We need the fixed inner length of a folding drone arm, 12,000 a year. Measure from its inner end, which stops 65 mm from the machine's centre; the outer end is at 250.

It slides into a socket shaped for an eight-sided outline with corners at (±18, ±6) and (±8.5, ±17) mm, width first, with 0.3 mm of play a side. The socket's mouth is at 101 mm on two arms and 109 on the other four. Two M3 screws enter from above, at 12 and 30 mm on the two arms and at 20 and 38 on the four. A hinge fitting slips over the outer end and takes M3 screws at 203 and 230 mm on all four square sides.

The rotor pushes up with 116 N at 635 mm. A coil of leads and hose, 26 mm across, runs through the inside. Expect spray and fertiliser.

The worst bending is at the nearer socket mouth: 116 N x 534 mm = 62 N m. The section's modulus is about 1.88 cm³, so the metal sees 33 MPa, far below the yield of 6061-T6. The screws, not the strength, decide the wall.

An extrusion gives the eight-sided outline for nothing and lets me put metal only where it's needed. Behind each of the four square sides the wall is 3.2 mm, enough for about six turns of M3 thread. The slanted sides are only about 1.4 mm. The lands still leave a clear circle of 27.6 mm for the coil.

The bar is sawn to 250 mm, then drilled and tapped in a jig. Left as sawn, the bore's edges would chafe the leads and the hose, so both ends are bevelled by 0.5 mm; the slanted sides keep about 0.9 mm at the rim. The tapped holes break through into the bore, so an abrasive nylon brush is then run through it. It takes off their burrs and rounds the corners of the bevels, before the part is anodised. Every piece gets both pairs of root holes, so one part serves all six places. Anodising protects it from the fertiliser.

CAD program (CadQuery, mm):

```python
"""Inner arm."""

import cadquery as cq

HINGE_R = 325
FACE_R, SIDE_R = 166, 158  # from the machine's centre to the body's face, at the four arms and at the two
SPIGOT_OUT = 8
ROOT_SCREWS = (-89, -71)  # from the socket's mouth
ARM_SECTION = [(18, 6), (8.5, 17)]  # a hexagon, its side corners flattened for screws
ARM_BORE = [(14.8, 3.5), (16.6, 5.4), (7.9, 15.6), (3.5, 13.8)]  # with a land behind each flat for the screws
BORE_BEVEL = 0.5  # at both ends, to spare the leads and the hose
ARM_STOP_R = 65
FRAME_BACK = -10
HINGE_SCREWS = (-57, -30)


def quartered(quarter):
    """An outline from its first quarter."""
    half = [*((x, -y) for x, y in reversed(quarter)), *quarter]
    return [*half, *((-x, y) for x, y in reversed(half))]


INNER_ARM_L = HINGE_R + FRAME_BACK - ARM_STOP_R
ROOT_TAPS = [(root + SPIGOT_OUT + x - ARM_STOP_R, 0) for root in (SIDE_R, FACE_R) for x in ROOT_SCREWS]  # a pair for the two arms, then a pair for the four
HINGE_TAPS = [(HINGE_R + x - ARM_STOP_R, 0) for x in HINGE_SCREWS]

tube = (
    cq.Workplane("YZ")
    .polyline(quartered(ARM_SECTION)).close()
    .polyline(quartered(ARM_BORE)).close()
    .extrude(INNER_ARM_L)
)
bore_rims = [
    edge
    for end in tube.faces("<X or >X").vals()
    for rim in end.innerWires()
    for edge in rim.Edges()
]
tube = tube.newObject(bore_rims).chamfer(BORE_BEVEL)

# they break through; the bore is brushed after tapping
tube = (
    tube
    .cut(cq.Workplane("XY").pushPoints(ROOT_TAPS).circle(3 / 2).extrude(20))
    .cut(cq.Workplane("XY").pushPoints(HINGE_TAPS).circle(3 / 2).extrude(20, both=True))
    .cut(cq.Workplane("XZ").pushPoints(HINGE_TAPS).circle(3 / 2).extrude(20, both=True))
)

result = tube
```
